A hobby servo needs an upper cover that also mounts it to the frame. With heights from the servo's underside and x from mid-length, it meets the body at 26 mm, over a lip 38.61 x 18.61 mm and 0.7 high, with corners of 0.675 mm radius. It holds a 6 x 10 x 2.5 bearing at x = 10, from 33.1 up, under 169 N sideways. Above that, a 1 mm O-ring and a 0.1 x 8 mm shim surround the 5.96 mm shaft, which leaves through the top. It steadies a 2 mm pin at x = -1.1 and a 1.5 mm pin at x = -10.1, both ending at 35.4. The gears stacked on the first pin reach 32.7 and a radius of 7.48, and need 0.3 mm of end float; the gear on the second reaches 32.9 and needs 0.2. The output wheel's radius is 8.55. A lug 2.5 mm wide on the output wheel, reaching radius 7.1 at heights 29.2 to 31.7, must stop 95 degrees either side of +x against 0.83 N m. Four 2 mm screws come up on 35.4 x 15.2 and end at 31.3. The frame has a 41 x 20.5 cut-out and M3 screws on 48.5 x 10. Yearly need: 200,000.

Bearing, pins and lip all set gear centres, so one core forms all of them. The cover is injection moulded in PA6-GF30. Its skirt has 0.01 mm of play on the lip's straight sides, and the bearing seat is 9.98 mm for a light press. At the corners the skirt's inner radius is 0.65 mm, which clears the lip's 0.675 mm by 0.017 mm; a radius of 0.725 mm would overlap the lip by 0.014 mm.

Over the bearing, a 7.7 mm gland squeezes the O-ring by 13%: (7.7 - 5.96) / 2 leaves 0.87 mm for a 1 mm cord. A 14 mm crown gives the gland its height, so the rest of the roof can stay lower. A low spine does the same over the pin seats.

Two ribs 2.5 mm thick hang from the roof and catch the lug between radius 5.2 and 7.1. At about 6.15 mm, 0.83 N m pushes with 135 N.

The ears are 2.2 mm thick, each with a 1 mm gusset. Their 4.4 mm holes open to the tip through 2.8 mm slots, too narrow for an M3 screw to escape. The case screws form their own thread in 1.65 mm pilots.

The part in FreeCAD (millimetres):

```python
"""Top cover."""

import math
import FreeCAD as App
import Part
from FreeCAD import Vector

LENGTH, WIDTH, HEIGHT = 40, 20, 37.5
CORNER_R = 1.2
DRAFT = 0.5
SLOPE = math.tan(math.radians(DRAFT))
WALL = 1.0
LEAD_IN, FINE_LEAD_IN, EDGE_BREAK, INSIDE_R = 0.3, 0.2, 0.1, 0.4
LOW_SEAM, HIGH_SEAM, REVEAL = 6.5, 26, 0.1
LAP, LAP_PLAY = 0.7, 0.05  # a lip inside each seam aligns the mouldings and sheds splashes, with no gasket
SKIRT = (WALL - LAP_PLAY) / 2
SKIRT_R = 0.65  # the skirt's inner corners, sharper than the lip's 0.675
HIGH_JOINT = HIGH_SEAM + LAP
SHOULDER, ROOF = 34.1, 35.8
LEFT_RAMP, RIGHT_RAMP = (-15.7, -13.7), (18.4, 16.9)  # x at the shoulder, x at the roof
EDGE_R, RAMP_BLEND = 0.3, 1.5
CROWN_D, CROWN_CHAMFER, SPINE_W, SPINE_TOP, SPINE_DRAFT = 14, 0.5, 5.5, 36.6, 15
PRESS = 0.02
SLIDE = 0.01
EAR_Z, EAR_T, EAR_SPAN, EAR_W, EAR_R = 26.5, 2.2, 53.6, 17, 1.2
MOUNT_PITCH, MOUNT_D, MOUNT_SLOT, MOUNT_SLOT_R = (48.5, 10), 4.4, 2.8, 0.4
EAR_PAD_SPAN, EAR_PAD_H = 43.8, 0.2  # a low step under the root of each ear
GUSSET_T, GUSSET_H, GUSSET_L = 1.0, 3, 6
SCREW_PITCH = (35.4, 15.2)
HEAD_H = 1.3
SCREW_L = 30
PILOT_D = 1.65
TIP_ROOM = 0.6
POST_R = 2.05
CORNERS = [(i * SCREW_PITCH[0] / 2, j * SCREW_PITCH[1] / 2) for j in (-1, 1) for i in (-1, 1)]
# tooth counts and module of each stage
SECOND_PINION, THIRD_WHEEL, SECOND_MODULE = 9, 36, 0.4
THIRD_PINION, OUTPUT_WHEEL, THIRD_MODULE = 10, 27, 0.6


def centres(pinion, wheel, module):
    return module * (pinion + wheel) / 2


OUTPUT_X = 10
MIDDLE_X = OUTPUT_X - centres(THIRD_PINION, OUTPUT_WHEEL, THIRD_MODULE)
TOWER_X = MIDDLE_X - centres(SECOND_PINION, THIRD_WHEEL, SECOND_MODULE)
OUTPUT_WHEEL_Z, THIRD_WHEEL_Z = (23.4, 29.2), (29.5, 32.7)
SECOND_TOP = 32.9
GEAR_GAP = 0.3
END_FLOAT, STACK_FLOAT = 0.2, 0.3  # of a single gear, and of the first and third gears, which stand on each other
HUB_D = 3.4
MIDDLE_PIN = (2, 16)
SHORT_PIN = (1.5, 10)
PIN_TOP = 35.4
MIDDLE_BOSS_D = 4.4
COVER_SEATS = [(x, d + SLIDE / 2, mouth, PIN_TOP + END_FLOAT) for x, (d, _), mouth in ((MIDDLE_X, MIDDLE_PIN, THIRD_WHEEL_Z[1] + STACK_FLOAT), (TOWER_X, SHORT_PIN, SECOND_TOP + END_FLOAT))]
BEARING_D = 10
BEARING_W = 2.5
SEAT_D = BEARING_D - PRESS
UPPER_BEARING_Z = 33.1
BEARING_HOUSING_D = 12.4
GLAND_D = 7.7
GLAND_H = 1.3
SHAFT_HOLE_D = 6.2
SHIM_D = 8
SHIM_T = 0.1
SHIM_PLAY = 0.3
SHIM_Z = UPPER_BEARING_Z + BEARING_W
GLAND_Z = SHIM_Z + SHIM_T
STOP_ANGLE = 95
LUG_W = 2.5
STOP_T = 2.5
STOP_R = 5.2


def rounded_wire(corners):
    """A closed wire round (point, radius) corners; a radius of 0 leaves the corner sharp."""
    bends = []
    for i, (point, radius) in enumerate(corners):
        back = (corners[i - 1][0] - point).normalize()
        ahead = (corners[(i + 1) % len(corners)][0] - point).normalize()
        half = back.getAngle(ahead) / 2
        reach = radius / math.tan(half)
        middle = point + (back + ahead).normalize() * (radius / math.sin(half) - radius)
        bends.append((point + back * reach, middle, point + ahead * reach))
    edges = []
    for i, (start, middle, end) in enumerate(bends):
        if corners[i][1]:
            edges.append(Part.Arc(start, middle, end).toShape())
        edges.append(Part.LineSegment(end, bends[(i + 1) % len(bends)][0]).toShape())
    return Part.Wire(edges)


def rounded_rectangle(length, width, radius, z):
    x, y = length / 2, width / 2
    return rounded_wire([(Vector(i * x, j * y, z), radius) for i, j in ((1, -1), (1, 1), (-1, 1), (-1, -1))])


def section_size(z, inset=0.0):
    """Length and width of the case at height z, which is widest at the lower seam."""
    inset += abs(z - LOW_SEAM) * SLOPE
    return LENGTH - 2 * inset, WIDTH - 2 * inset


def outline(z):
    return rounded_rectangle(*section_size(z), CORNER_R - (z - HIGH_SEAM - REVEAL) * SLOPE, z)


def room(z):
    """The inside of the walls at height z, less the four screw posts."""
    length, width = section_size(z, WALL)
    draft = (z - HIGH_JOINT) * SLOPE
    x, y = length / 2, width / 2
    post_x = SCREW_PITCH[0] / 2 - POST_R - draft
    post_y = SCREW_PITCH[1] / 2 - POST_R - draft
    inside_r, post_r = INSIDE_R - draft, POST_R + draft
    quarter = [(x, post_y, inside_r), (post_x, post_y, post_r), (post_x, y, inside_r)]
    corners = []
    for i, j in ((1, 1), (-1, 1), (-1, -1), (1, -1)):
        points = quarter if i * j > 0 else quarter[::-1]
        corners += [(Vector(i * px, j * py, z), r) for px, py, r in points]
    return rounded_wire(corners)


def turn(profile, x=0.0, y=0.0):
    """Revolves a profile of (diameter, z) about the upright through x, y; it is closed along the axis."""
    points = [Vector(x + d / 2, y, z) for d, z in profile]
    points += [Vector(x, y, z) for d, z in (profile[-1], profile[0]) if d]
    face = Part.Face(Part.makePolygon(points + points[:1]))
    return face.revolve(Vector(x, y, 0), Vector(0, 0, 1), 360)


def boss(d, root, end):
    """Profile of a drafted boss that is d across at its end."""
    return [(d + 2 * SLOPE * abs(end - root), root), (d, end)]


def seat(d, mouth, floor, lead_in=LEAD_IN):
    """Profile of a parallel seat with a chamfered mouth."""
    return [(d + 2 * lead_in, mouth), (d, mouth + math.copysign(lead_in, floor - mouth)), (d, floor)]


def cored(d, mouth, floor, lead_in=LEAD_IN):
    """Profile of a drafted hole with a chamfered mouth, d across at its floor."""
    return seat(d + 2 * SLOPE * abs(mouth - floor), mouth, floor, lead_in)[:2] + [(d, floor)]


def roof_prism(inset=0.0, blend=0.0):
    """The top cover seen from the side: shoulders, ramps and roof."""
    rise = ROOF - SHOULDER
    left = inset * math.tan(math.atan2(rise, LEFT_RAMP[1] - LEFT_RAMP[0]) / 2)
    right = inset * math.tan(math.atan2(rise, RIGHT_RAMP[0] - RIGHT_RAMP[1]) / 2)
    shoulder, roof = SHOULDER - inset, ROOF - inset
    profile = [(-LENGTH, 0, 0), (-LENGTH, shoulder, 0),
               (LEFT_RAMP[0] + left, shoulder, 0), (LEFT_RAMP[1] + left, roof, 0),
               (RIGHT_RAMP[1] - right, roof, 0), (RIGHT_RAMP[0] - right, shoulder, blend),
               (LENGTH, shoulder, 0), (LENGTH, 0, 0)]
    wire = rounded_wire([(Vector(x, -WIDTH, z), r) for x, z, r in profile])
    return Part.Face(wire).extrude(Vector(0, 2 * WIDTH, 0))


def slot(z, radius):
    """Outline of the spine, from the tower to the output."""
    return Part.Wire([
        Part.Arc(Vector(TOWER_X, radius, z), Vector(TOWER_X - radius, 0, z), Vector(TOWER_X, -radius, z)).toShape(),
        Part.LineSegment(Vector(TOWER_X, -radius, z), Vector(OUTPUT_X, -radius, z)).toShape(),
        Part.Arc(Vector(OUTPUT_X, -radius, z), Vector(OUTPUT_X + radius, 0, z), Vector(OUTPUT_X, radius, z)).toShape(),
        Part.LineSegment(Vector(OUTPUT_X, radius, z), Vector(TOWER_X, radius, z)).toShape(),
    ])


def stop_rib(side):
    end = OUTPUT_WHEEL_Z[1] + GEAR_GAP
    middle = side * (LUG_W + STOP_T) / 2
    wires = []
    for z in (end, ROOF):
        inset = (ROOF - z) * SLOPE
        x0, x1 = STOP_R + inset, STOP_R + WIDTH / 2 - inset
        y0, y1 = middle - STOP_T / 2 + inset, middle + STOP_T / 2 - inset
        wires.append(Part.makePolygon([Vector(x0, y0, z), Vector(x1, y0, z), Vector(x1, y1, z), Vector(x0, y1, z), Vector(x0, y0, z)]))
    rib = Part.makeLoft(wires, True, True)
    rib.rotate(Vector(0, 0, 0), Vector(0, 0, 1), side * STOP_ANGLE)
    rib.translate(Vector(OUTPUT_X, 0, 0))
    return rib


def top_room():
    space = Part.makeLoft([room(HIGH_JOINT), room(ROOF)], True, True)
    space = space.common(roof_prism(WALL))
    space = space.cut(turn(boss(BEARING_HOUSING_D, ROOF, UPPER_BEARING_Z), OUTPUT_X))
    for (x, _, mouth, _), d in zip(COVER_SEATS, (MIDDLE_BOSS_D, HUB_D)):
        space = space.cut(turn(boss(d, ROOF, mouth), x))
    # two ribs stop the output's lug at the ends of its travel
    for side in (-1, 1):
        space = space.cut(stop_rib(side))
    return space


def mounting_ears():
    plate = Part.Face(rounded_rectangle(EAR_SPAN, EAR_W, EAR_R, EAR_Z)).extrude(Vector(0, 0, EAR_T))
    slot_l = EAR_SPAN - MOUNT_PITCH[0]
    for i in (-1, 1):
        for j in (-1, 1):
            y = j * MOUNT_PITCH[1] / 2
            plate = plate.cut(Part.makeCylinder(MOUNT_D / 2, EAR_T, Vector(i * MOUNT_PITCH[0] / 2, y, EAR_Z)))
            plate = plate.cut(Part.makeBox(slot_l, MOUNT_SLOT, EAR_T, Vector(i * EAR_SPAN / 2 - slot_l / 2, y - MOUNT_SLOT / 2, EAR_Z)))
    mouths = [e for e in plate.Edges
              if e.BoundBox.ZLength > EAR_T / 2
              and abs(e.CenterOfMass.x) > EAR_SPAN / 2 - EDGE_BREAK
              and abs(e.CenterOfMass.y) < EAR_W / 2 - EAR_R - EDGE_BREAK]
    return plate.makeFillet(MOUNT_SLOT_R, mouths)


base_z = HIGH_SEAM + REVEAL
body = Part.makeLoft([outline(base_z), outline(base_z + HEIGHT - HIGH_SEAM)], True, True)
body = body.common(roof_prism(blend=RAMP_BLEND))
roof_edges = [e for e in body.Edges if SHOULDER - EDGE_R <= e.CenterOfMass.z <= HEIGHT]
body = body.makeFillet(EDGE_R, [e for e in roof_edges if abs(e.CenterOfMass.y) > WALL or abs(e.CenterOfMass.x) > LENGTH / 2 - WALL])

# crown over the upper bearing and spine over the pin seats
crown = turn([*boss(CROWN_D, ROOF, HEIGHT - CROWN_CHAMFER), (CROWN_D - 2 * CROWN_CHAMFER, HEIGHT)], OUTPUT_X)
spine_inset = (SPINE_TOP - ROOF) * math.tan(math.radians(SPINE_DRAFT))
spine = Part.makeLoft([slot(ROOF, SPINE_W / 2), slot(SPINE_TOP, SPINE_W / 2 - spine_inset)], True, True)

# ears, each with two holes slotted to the tip, a step under its root and a gusset
ears = mounting_ears()
pad = Part.makeBox(EAR_PAD_SPAN, EAR_W, EAR_PAD_H, Vector(-EAR_PAD_SPAN / 2, -EAR_W / 2, EAR_Z - EAR_PAD_H))
ear_top, root_x = EAR_Z + EAR_T, LENGTH / 2 - SKIRT
gusset_points = [Vector(x, -GUSSET_T / 2, z) for x, z in (
    (-root_x - GUSSET_L, ear_top), (root_x + GUSSET_L, ear_top), (root_x, ear_top + GUSSET_H), (-root_x, ear_top + GUSSET_H))]
gusset = Part.Face(Part.makePolygon(gusset_points + gusset_points[:1])).extrude(Vector(0, GUSSET_T, 0))
for feature in (crown, spine, ears, pad, gusset):
    body = body.fuse(feature).removeSplitter()

# inside: the skirt is a slide fit on the lip's straight sides, for it sets the gear centres; its sharper corners clear the lip
skirt = rounded_rectangle(*section_size(HIGH_SEAM, SKIRT + LAP_PLAY - SLIDE / 2), SKIRT_R, HIGH_SEAM)
body = body.cut(Part.Face(skirt).extrude(Vector(0, 0, LAP)))
body = body.cut(top_room())

# the bearing's seat, then the shim's recess, which leads into the O-ring's gland
recess_d, recess_top, gland_top = SHIM_D + SHIM_PLAY, GLAND_Z + SHIM_T / 2, GLAND_Z + GLAND_H
body = body.cut(turn([*seat(SEAT_D, UPPER_BEARING_Z, SHIM_Z), (recess_d, SHIM_Z), (recess_d, recess_top), (GLAND_D, recess_top + LEAD_IN), (GLAND_D, gland_top),
                      (SHAFT_HOLE_D, gland_top), (SHAFT_HOLE_D, HEIGHT)], OUTPUT_X))
for x, d, mouth, floor in COVER_SEATS:
    body = body.cut(turn(seat(d, mouth, floor, FINE_LEAD_IN), x))
for x, y in CORNERS:
    body = body.cut(turn(cored(PILOT_D, HIGH_JOINT, HEAD_H + SCREW_L + TIP_ROOM), x, y))

result = body.removeSplitter()
Part.show(result)
```
